- Forms the earthed cathode and vacuum wall of a cold-cathode gauge working at 3 kV.
- Datum: the sealing face of the cell's own flange. This 304L flange has a 38.4 mm socket, with a land 4.8 out and a 35 bore; it is welded from inside.
- A 2.4 anode rod runs on the axis from 14 outward.
- Its ceramic seal has a foot 9.9 across and 0.8 thick, laser-welded flush with the outer end at 54. The seal's 8.8 sleeve points outward. The 7.2 ceramic reaches in to 48.7, and sputtered metal must not coat its side.
- A baffle 0.8 thick, with a springy rim 35.2 across when free, must snap in beyond the weld and come out for cleaning.
- Outside: a ring magnet of 39 bore from 25 to 45. A housing of 38.2 bore rests on the outer end, clamped by two set screws at 50.
- 1 bar outside; 200 °C bake.
- 25 a year.

Cathode, vacuum wall and seal carrier can be one cup. Turned from solid 304L bar, it needs no joint at its end wall, which suits 25 a year.

The outside is 38.1, to fit the flange's socket, magnet and housing. The 32.5 bore leaves a 2.8 wall. The end wall is 9 thick, from 45 to 54, so the housing's set screws press on solid metal.

The outer end has a 10 mm seat, 0.8 deep, for the seal's foot, and a 9.2 hole that stops 2 short of the inside. The remaining screen has a 6 mm opening. The anode passes with 1.8 all round, while the side of the 7.2 ceramic stays in the rim's shadow, so it still insulates when its end is coated.

At the open end the bore widens to 34, as far as a shoulder at 10.8. A 35 groove, 0.9 wide, lies against that shoulder and takes the baffle's rim, 5 mm beyond the weld.

The part in build123d (millimetres):

```python
"""Gauge cell. The cup is the cathode. Its end wall carries the anode's seal, and screens the insulator from sputtered metal."""

from collections import namedtuple
from build123d import *

Size = namedtuple("Size", "outside thick holes hole circle recess knife land gasket_bore groove_w groove_deep root")
CF40 = Size(70, 12.7, 6, 6.7, 58.7, 48.3, 41.9, 4.8, 37, 2.5, 0.9, 0.75)
EDGE = 0.5
SLIP = 0.1  # on the diameter of a seat for a machined piece
PORT_D = 38.1
SEAL_HOLE = 9.2
SEAL_SEAT = 10
SEAL_SEAT_DEEP = 0.8
CELL_BORE = 32.5
CELL_TOP = 54
CELL_END = 9
SCREEN_HOLE = 6
SCREEN_T = 2
BAFFLE_SEAT = 34
BAFFLE_Z = 10
BAFFLE_T = 0.8
SNAP_GROOVE = 35
UP = (Align.CENTER, Align.CENTER, Align.MIN)
DOWN = (Align.CENTER, Align.CENTER, Align.MAX)


def up(z):
    return Pos(0, 0, z)


def profile(*corners):
    """Half section of a turned piece, from (diameter, z) corners."""
    with BuildSketch(Plane.XZ) as section:
        Polygon(*[(d / 2, z) for d, z in corners], align=None)
    return section.sketch


def rims(part, d, z=None):
    """The circular edges of that diameter, at that height if one is given."""
    return [e for e in part.edges().filter_by(GeomType.CIRCLE) if abs(2 * e.radius - d) < 1e-4 and (z is None or abs(e.arc_center.Z - z) < 1e-4)]


with BuildPart() as part:
    revolve(profile((CELL_BORE, CF40.land), (PORT_D, CF40.land), (PORT_D, CELL_TOP), (0, CELL_TOP), (0, CELL_TOP - CELL_END), (CELL_BORE, CELL_TOP - CELL_END)))
    chamfer(rims(part, PORT_D, CELL_TOP), EDGE)
    Cylinder(BAFFLE_SEAT / 2, BAFFLE_Z + BAFFLE_T, align=UP, mode=Mode.SUBTRACT)  # the baffle lies beyond the flange's weld
    with Locations(up(BAFFLE_Z + BAFFLE_T)):
        Cylinder(SNAP_GROOVE / 2, BAFFLE_T + SLIP, align=DOWN, mode=Mode.SUBTRACT)
    with Locations(up(CELL_TOP)):
        CounterBoreHole(SEAL_HOLE / 2, SEAL_SEAT / 2, SEAL_SEAT_DEEP, CELL_END - SCREEN_T)
    Hole(SCREEN_HOLE / 2)

result = part.part
```
